Frame of a round, two-wheeled indoor robot; 300 yearly. Positions are x/y/z, mm, from the floor under its centre; -y is forward.

1. Cover: inner radius 94.5 ahead of y=-12, 91 behind y=0, blended between; feet z=19; four M3 screws, radius 85, on the diagonals; 100 N down on its roof. A rear notch, 28.6 wide and up to z=57.3, takes the switch's niche.
2. Motors: outputs leave faces at ±49/-15/32.5; two M3 bolts 20.5 behind, 17.5 apart; 4 mm nub 11 behind.
3. Wheels: 65x26, x=±68; 10 mm bosses from x=±51. Load reaches 100 N; outputs bear 35 N.
4. Servo: shaft 0/0, ears z=24, screws 28 apart, case 12.5x23.2 centred y=5.7. It turns an 80 mm blade under the frame.
5. Circuit board: underside z=54.4, holes ±16/-7, ±16/-37; 20 N backward and 50 N down at z=104.
6. Battery with clip: 52.5x26.5x17.5, from below, 0/56; hatch screws ±35/56. A 10 mm foam pad above it is squeezed to 6.7.
7. Skids: 14 mm, 45° cones, 0/81/15, 0/-57/21.
8. Ranger: holes ±22/-72.4/38 at its board's back; 50 N rearward.
9. Line sensors: ±22/-55/16.8, screws 20 apart.
10. Switch: 19.2x13 cut-out, 0/87/47; 50 N forward.
11. Leads: four of 1.4 mm pass -48/20/52, two of 1.4 mm pass 48/20/52, five of 1.1 mm pass 32/-38/47.

One print seats all these units, which saves separate brackets. PETG is tough and bears the motors' warmth better than PLA. It prints flat on its underside, with supports in the line sensors' recesses; the bay's roof and the tops of its fingertip notch and of the switch's cut-out are bridged.

The 4 mm plate follows the cover's inside with 0.3 mm of play and is cut away for the tyres. Webs 2.4 mm thick tie motor mounts, front board posts and battery bay into a frame.

The outputs bear 35 N but a wheel can see 100. Each 4 mm mount therefore carries a cone around the wheel's boss, with 0.4 mm of radial play, which catches the wheel. Its bore is a teardrop whose 45 degree flanks print without supports. Load lifts the boss 0.57 mm before it meets those flanks, so see on the first print that it lands there before the wheel carries 35 N; if not, cut the radial play to 0.3 mm, which leaves 0.42 mm of lift, and test again.

The board stands on 8 mm posts; gussets brace the rear pair against the backward push. The battery bay opens downward and has a fingertip notch. Two cheeks back the switch panel. The ranger's posts are 7 mm square, with a ledge under its board. Conical seats centre the skids.

CAD program (build123d, mm):

```python
"""Chassis."""

from math import cos, radians, sin
from build123d import *

BAND_R, REAR_R = 96.5, 93  # the front band stands proud of the rear half
STEP_ANGLES = (1.5, 5)  # ahead of the drum's centre: where the rear wall ends and where the band begins
STEP_FILLETS = (5, 10)
SKIRT_Z = 15
WALL = 2
WINDOW_Z = 38
LUG_R = 85
LUG_W = 9
LUG_ANGLES = (45, 135, 225, 315)
PLAY = 0.3
LEAD_IN, EDGE_BREAK = 0.5, 0.4
M3_CLEAR = 3.4
INSERT_D = 4
INSERT_HOLE_L = 8
PILOT_22 = 1.9
PLATE_T = 4
PLATE_Z = SKIRT_Z + PLATE_T
AXLE_Y, AXLE_Z = -15, 32.5  # the axle lies ahead of the centre of mass, so the robot rests on its rear skid
MOUNT_X, MOUNT_T, MOUNT_Y, MOUNT_TOP_Z = 49, 4, (-13, 27), 46.5  # the wall between motor and wheel; y from the axle
GUARD_D, GUARD_L = 15, 5  # its cone round the wheel's boss: it is to catch the wheel under a hand's weight, before the motor's output yields
GUARD_PLAY, GUARD_CROWN = 0.4, 6  # the cone's bore is a teardrop; its flat crown, a bridge 3.3 mm wide, lies this far above the axle
HEAD_ROOM_D, HEAD_ROOM_L = 6.2, 2.4
ARCH_X, ARCH_L = MOUNT_X + MOUNT_T, 65
POST_D, GUSSET_L = 8, 20
FRAME_T = 2.4  # the webs that tie both motor mounts, the front posts and the battery bay into one frame
EYE_Y, EYE_Z, EYE_D, EYE_W, EYE_T = 20, 52, 6, 10, 6  # cable eyes that lean in from the side webs
EYE_X = ARCH_X - EYE_W / 2
FORK_X, FORK_Y, FORK_Z, FORK_GAP, FORK_PRONG, FORK_T = 32, -38, 47, 5.5, 3, 6  # cable fork for the sensor loom
GEARBOX_W = 18.8
GEARBOX_H = 22.4
MOTOR_X = MOUNT_X - GEARBOX_W / 2
MOTOR_BOLT_Y, MOTOR_BOLT_PITCH = 20.5, 17.5
NUB_Y, NUB_D, NUB_H = 11, 4, 2
BOSS_D = 10
SERVO_Z = 24  # the face on which its ears lie
SERVO_W = 12.5
SERVO_L = 23.2
SERVO_OFFSET = 5.7
SERVO_PLAY = 0.4
EAR_L = 32.6
EAR_PITCH = 28
SKID_D = 14
SKID_BOSS_Z = 22.6
SKIDS = ((81, 0), (-57, 6))  # y, and height off the floor: the front one only catches the nose, and clears a 5 mm mat or an 8 degree ramp
CELL_L = 48.5
CELL_W = 26.5
CELL_H = 17.5
CLIP_T = 4
BAY_Y, BAY_WALL, BAY_LIP = 56, 1.6, 3  # bay and hatch lie outside the blade's circle
BAY_L, BAY_W = CELL_L + CLIP_T + 2 * PLAY, CELL_W + 2 * PLAY
HATCH_PAD = 1
HATCH_PITCH = 70
HATCH_BOSS_Z = 21
CELL_Z = SKIRT_Z + HATCH_PAD + CELL_H / 2
FOAM_L = 22
FOAM_T = 10
FOAM_SQUEEZE = 3.3
BAY_ROOF_Z = CELL_Z + CELL_H / 2 + FOAM_T - FOAM_SQUEEZE
BAY_TOP_Z = BAY_ROOF_Z + WALL
FINGER_D, FINGER_TOP_Z = 16, 26
PANEL_Y, PANEL_W, PANEL_T, PANEL_TOP_Z, NICHE_Y = 87, 28, 2, 57, 91.8
SWITCH_Z = 47
SWITCH_CUT = (19.2, 13)
PCB_T = 1.6
SHIELD_Z = 56
POST_Z = SHIELD_Z - PCB_T
SHIELD_HOLES = [(x, y) for y in (-7, -37) for x in (-16, 16)]
RANGER_Y = -74
RANGER_H = 25
RANGER_HOLE_PITCH = 44
RANGER_POST = 7
GROVE_W = 10
LINE_X, LINE_Y, LINE_W, LINE_L, LINE_LUG_D = 22, -55, 20, 22, 6
LINE_Z, LINE_BOSS_Z = 16.8, 23.2  # the boards lie sunk in the plate, above the front skid's reach
UP = (Align.CENTER, Align.CENTER, Align.MIN)
SIDES = (1, -1)


def level(z):
    return Plane.XY.offset(z)


def across(y):
    """The upright plane at y, with sketch axes x and z. It looks forward."""
    return Plane.XZ.offset(-y)


def facing(origin, z_dir, x_dir=None):
    return Location(Plane(origin=origin, x_dir=x_dir, z_dir=z_dir))


def drum_outline(inset=0):
    """The drum from above: rear half, front band and the two blended steps between them."""
    rear_end, band_end = STEP_ANGLES
    with BuildSketch(mode=Mode.PRIVATE) as outline:
        with BuildLine():
            rear = CenterArc((0, 0), REAR_R, -rear_end, 180 + 2 * rear_end)
            band = CenterArc((0, 0), BAND_R, 180 + band_end, 180 - 2 * band_end)
            Line(rear @ 1, band @ 0)
            Line(band @ 1, rear @ 0)
        make_face()
        for end_y, radius in zip(((rear @ 0).Y, (band @ 0).Y), STEP_FILLETS):
            fillet([v for v in outline.vertices() if abs(v.Y - end_y) < 0.01], radius)
        if inset:
            offset(amount=-inset)
    return outline.sketch


def line_sensor_outline(grow=0):
    with BuildSketch(mode=Mode.PRIVATE) as outline:
        RectangleRounded(LINE_W + 2 * grow, LINE_L + 2 * grow, 1)
        SlotCenterToCenter(LINE_W, LINE_LUG_D + 2 * grow)
        fillet(outline.vertices().filter_by(lambda v: abs(abs(v.X) - LINE_W / 2 - grow) < 0.01 and abs(v.Y) < LINE_LUG_D), 1)
    return outline.sketch


def lug_places(z):
    return [(LUG_R * cos(radians(a)), LUG_R * sin(radians(a)), z) for a in LUG_ANGLES]


BOLT_Y, BOLTS = AXLE_Y + MOTOR_BOLT_Y, [(side, AXLE_Z + k * MOTOR_BOLT_PITCH / 2) for side in SIDES for k in SIDES]

line_screws = [(side * LINE_X + lug * LINE_W / 2, LINE_Y) for side in SIDES for lug in SIDES]
hatch_screws = [(side * HATCH_PITCH / 2, BAY_Y) for side in SIDES]
with BuildPart() as chassis:
    # plate: it follows the shell's inside, which centres and clocks the shell
    extrude(level(SKIRT_Z) * drum_outline(WALL + PLAY), PLATE_T, dir=(0, 0, 1))
    chamfer(chassis.edges().group_by(Axis.Z)[-1], LEAD_IN)
    with BuildSketch(level(SKIRT_Z)):
        with Locations((0, AXLE_Y)):
            with GridLocations(2 * ARCH_X + BAND_R, 0, 2, 1):
                RectangleRounded(BAND_R, ARCH_L, 4)
    extrude(amount=PLATE_T, mode=Mode.SUBTRACT)

    # frame of webs round the motors, with a cable eye on each side
    front_y, rear_y = SHIELD_HOLES[-1][1] - FRAME_T / 2, BAY_Y - BAY_W / 2
    with BuildSketch(level(PLATE_Z)):
        with Locations((0, (front_y + rear_y) / 2)):
            RectangleRounded(2 * ARCH_X, rear_y - front_y, 2 * FRAME_T)
            RectangleRounded(2 * (ARCH_X - FRAME_T), rear_y - front_y - 2 * FRAME_T, FRAME_T, mode=Mode.SUBTRACT)
    extrude(amount=AXLE_Z - PLATE_Z)
    with BuildSketch(across(EYE_Y)):
        stem_x, (lean_x, lean_z) = ARCH_X - FRAME_T, (v - EYE_W / 2 * sin(radians(45)) for v in (EYE_X, EYE_Z))
        Polygon((stem_x, AXLE_Z), (ARCH_X, AXLE_Z), (ARCH_X, EYE_Z), (lean_x, lean_z), (stem_x, lean_z + lean_x - stem_x), align=None)
        with Locations((EYE_X, EYE_Z)):
            Circle(EYE_W / 2)
            Circle(EYE_D / 2, mode=Mode.SUBTRACT)
        mirror(about=Plane.YZ)
    extrude(amount=EYE_T / 2, both=True)

    # motor mounts: the motor slides on from inside, its nub into a hole, and the wheel's boss runs free in the cone
    guard_r = BOSS_D / 2 + GUARD_PLAY
    for side in SIDES:
        with BuildSketch(Plane.YZ.offset(side * MOUNT_X)) as mount:
            with Locations((AXLE_Y + MOUNT_Y[0], PLATE_Z)):
                Rectangle(MOUNT_Y[1] - MOUNT_Y[0], MOUNT_TOP_Z - PLATE_Z, align=Align.MIN)
            fillet(mount.vertices().group_by(Axis.Y)[-1], 2)
        extrude(amount=side * MOUNT_T)
        with Locations(facing((side * ARCH_X, AXLE_Y, AXLE_Z), (side, 0, 0))):
            Cone(GUARD_D / 2 + GUARD_L, GUARD_D / 2, GUARD_L, align=UP)
        with Locations(facing((side * (ARCH_X + GUARD_L), AXLE_Y, AXLE_Z), (side, 0, 0))):
            CounterSinkHole(guard_r, guard_r + EDGE_BREAK, GUARD_L + MOUNT_T, 90)
        with BuildSketch(Plane.YZ.offset(side * MOUNT_X)):
            flank = guard_r * sin(radians(45))
            with Locations((AXLE_Y, AXLE_Z + flank)):
                Trapezoid(2 * flank, GUARD_CROWN - flank, 45, align=(Align.CENTER, Align.MIN))
        extrude(amount=side * (MOUNT_T + GUARD_L), mode=Mode.SUBTRACT)
        with Locations(*[facing((side * ARCH_X, BOLT_Y, z), (side, 0, 0)) for bolt_side, z in BOLTS if bolt_side == side]):
            CounterBoreHole(M3_CLEAR / 2, HEAD_ROOM_D / 2, HEAD_ROOM_L, MOUNT_T)
        with Locations(facing((side * MOUNT_X, AXLE_Y + NUB_Y, AXLE_Z), (-side, 0, 0))):
            CounterSinkHole((NUB_D + PLAY) / 2, (NUB_D + PLAY) / 2 + LEAD_IN, NUB_H + PLAY, 90)
        # two shelves under the gearbox
        with BuildSketch(level(PLATE_Z)):
            with Locations((side * MOTOR_X, AXLE_Y - 5), (side * MOTOR_X, AXLE_Y + 14)):
                Rectangle(GEARBOX_W, 3)
        extrude(amount=AXLE_Z - GEARBOX_H / 2 - PLAY - PLATE_Z)

    # shield posts; a gusset stands behind each rear one
    for x, y in SHIELD_HOLES[:2]:
        with BuildSketch(Plane.YZ.offset(x)):
            Polygon((y, PLATE_Z), (y + GUSSET_L, PLATE_Z), (y, POST_Z), align=None)
        extrude(amount=FRAME_T / 2, both=True)
    with BuildSketch(level(PLATE_Z)):
        with Locations(*SHIELD_HOLES):
            Circle(POST_D / 2)
    extrude(amount=POST_Z - PLATE_Z)
    with Locations(*[(x, y, POST_Z) for x, y in SHIELD_HOLES]):
        CounterSinkHole(INSERT_D / 2, INSERT_D / 2 + PLAY, INSERT_HOLE_L, 90)

    # servo seat
    with BuildSketch(level(PLATE_Z)):
        with Locations((0, SERVO_OFFSET)):
            RectangleRounded(SERVO_W + 5, EAR_L + 3, 2)
    extrude(amount=SERVO_Z - PLATE_Z)
    with BuildSketch(level(SERVO_Z)):
        with Locations((0, SERVO_OFFSET)):
            Rectangle(SERVO_W + SERVO_PLAY, SERVO_L + SERVO_PLAY)
            with GridLocations(0, EAR_PITCH, 1, 2):
                Circle(PILOT_22 / 2)
    extrude(amount=SKIRT_Z - SERVO_Z, mode=Mode.SUBTRACT)
    mouth = chassis.edges(Select.LAST).filter_by(Axis.Y).group_by(Axis.Z)[-1]
    chamfer(mouth, LEAD_IN)

    # battery bay: open below, with sloping lips under the roof that carries the foam pad
    lip_z = CELL_Z + CELL_H / 2 - 1
    with BuildSketch(level(PLATE_Z)):
        with Locations((0, BAY_Y)):
            RectangleRounded(BAY_L + 2 * BAY_WALL, BAY_W + 2 * BAY_WALL, BAY_WALL)
    extrude(amount=BAY_TOP_Z - PLATE_Z)
    with BuildSketch(Plane.YZ):
        half = [(BAY_W / 2 + LEAD_IN, SKIRT_Z), (BAY_W / 2, SKIRT_Z + LEAD_IN), (BAY_W / 2, lip_z), (BAY_W / 2 - BAY_LIP, lip_z + BAY_LIP), (BAY_W / 2 - BAY_LIP, BAY_TOP_Z)]
        Polygon(*[(BAY_Y + y, z) for y, z in half], *[(BAY_Y - y, z) for y, z in reversed(half)], align=None)
    extrude(amount=BAY_L / 2, both=True, mode=Mode.SUBTRACT)
    with Locations((0, BAY_Y, BAY_ROOF_Z)):
        Box(FOAM_L + WALL, BAY_W, BAY_TOP_Z - BAY_ROOF_Z, align=UP)
    # notch for a fingertip
    with Locations((0, BAY_Y - BAY_W / 2, SKIRT_Z)):
        Cylinder(FINGER_D / 2, FINGER_TOP_Z - SKIRT_Z, align=UP, mode=Mode.SUBTRACT)
    with Locations(*[(x, y, PLATE_Z) for x, y in hatch_screws]):
        Cylinder(LUG_W / 2, HATCH_BOSS_Z - PLATE_Z, align=UP)
    with Locations(*[facing((x, y, SKIRT_Z), (0, 0, -1)) for x, y in hatch_screws]):
        CounterSinkHole(INSERT_D / 2, INSERT_D / 2 + PLAY, HATCH_BOSS_Z - SKIRT_Z, 90)

    with BuildSketch(level(SKIRT_Z)):
        with Locations((0, NICHE_Y)):
            Rectangle(PANEL_W, 4 * PANEL_T, align=(Align.CENTER, Align.MAX))
    extrude(amount=PLATE_T)
    with BuildSketch(across(PANEL_Y)):
        with Locations((0, PLATE_Z)):
            Rectangle(PANEL_W, PANEL_TOP_Z - PLATE_Z, align=(Align.CENTER, Align.MIN))
        with Locations((0, SWITCH_Z)):
            Rectangle(*SWITCH_CUT, mode=Mode.SUBTRACT)
    extrude(amount=PANEL_T)
    for side in SIDES:
        with BuildSketch(Plane.YZ.offset(side * PANEL_W / 2)):
            bay_end = BAY_Y + BAY_W / 2 + BAY_WALL
            Polygon((bay_end, PLATE_Z), (NICHE_Y, PLATE_Z), (NICHE_Y, PANEL_TOP_Z), (PANEL_Y - PANEL_T, PANEL_TOP_Z), (bay_end, BAY_TOP_Z), align=None)
        extrude(amount=-side * WALL)

    # ranger posts, with a ledge under the board's edge
    back_y, ledge_z = RANGER_Y + PCB_T, WINDOW_Z - RANGER_H / 2 - PLAY
    for side in SIDES:
        with BuildSketch(Plane.YZ.offset(side * RANGER_HOLE_PITCH / 2)):
            Polygon((RANGER_Y - 1, PLATE_Z), (back_y + RANGER_POST, PLATE_Z), (back_y + RANGER_POST, WINDOW_Z + 5),
                    (back_y, WINDOW_Z + 5), (back_y, ledge_z), (RANGER_Y - 1, ledge_z), align=None)
        extrude(amount=RANGER_POST / 2, both=True)
        with Locations(facing((side * RANGER_HOLE_PITCH / 2, back_y, WINDOW_Z), (0, -1, 0))):
            Hole(PILOT_22 / 2, RANGER_POST)

    with BuildSketch(level(PLATE_Z)):  # room for the bend of its lead
        with Locations((0, RANGER_Y + 1.5)):
            RectangleRounded(GROVE_W, 9, 1)
    extrude(amount=1.4 - PLATE_T, mode=Mode.SUBTRACT)

    # line sensors: two bosses each, a window for the socket and the soldered leads, and a recess for the board
    with Locations(*[(x, y, PLATE_Z) for x, y in line_screws]):
        Cylinder(LINE_LUG_D / 2, LINE_BOSS_Z - PLATE_Z, align=UP)
    with BuildSketch(level(SKIRT_Z)):
        with Locations(*line_screws):
            Circle(PILOT_22 / 2)
        with Locations(*[(side * LINE_X, LINE_Y + 0.7) for side in SIDES]):
            RectangleRounded(GROVE_W + 2, LINE_L - 1, 1)
    extrude(amount=LINE_BOSS_Z - SKIRT_Z, mode=Mode.SUBTRACT)
    for side in SIDES:
        extrude(Pos(side * LINE_X, LINE_Y, SKIRT_Z) * line_sensor_outline(PLAY), LINE_Z - SKIRT_Z, dir=(0, 0, 1), mode=Mode.SUBTRACT)

    # conical seats that centre the skids; the front one lies at the end of a bore
    for y, lift in SKIDS:
        seat_r, seat_z, top = SKID_D / 2 + PLAY, SKIRT_Z + lift - PLAY, SKID_BOSS_Z + lift
        with Locations((0, y, PLATE_Z)):
            Cylinder(SKID_D / 2 + (PLAY + WALL if lift else 0), top - PLATE_Z, align=UP)
        with BuildSketch(across(y)):
            Polygon((0, 0), (seat_r, 0), (seat_r, seat_z), (M3_CLEAR / 2, seat_z + seat_r - M3_CLEAR / 2), (M3_CLEAR / 2, top), (0, top), align=None)
        revolve(axis=Axis((0, y, 0), (0, 0, 1)), mode=Mode.SUBTRACT)

    # cable fork
    with BuildSketch(across(FORK_Y)):
        with Locations((FORK_X, PLATE_Z)):
            Rectangle(FORK_GAP + 2 * FORK_PRONG, FORK_Z + FORK_GAP - PLATE_Z, align=(Align.CENTER, Align.MIN))
        with Locations((FORK_X, FORK_Z + FORK_GAP)):
            RectangleRounded(FORK_GAP, 3 * FORK_GAP, 1, mode=Mode.SUBTRACT)
    extrude(amount=FORK_T / 2, both=True)

    with Locations(*lug_places(PLATE_Z)):
        Hole(M3_CLEAR / 2, PLATE_T)

result = chassis.part
```
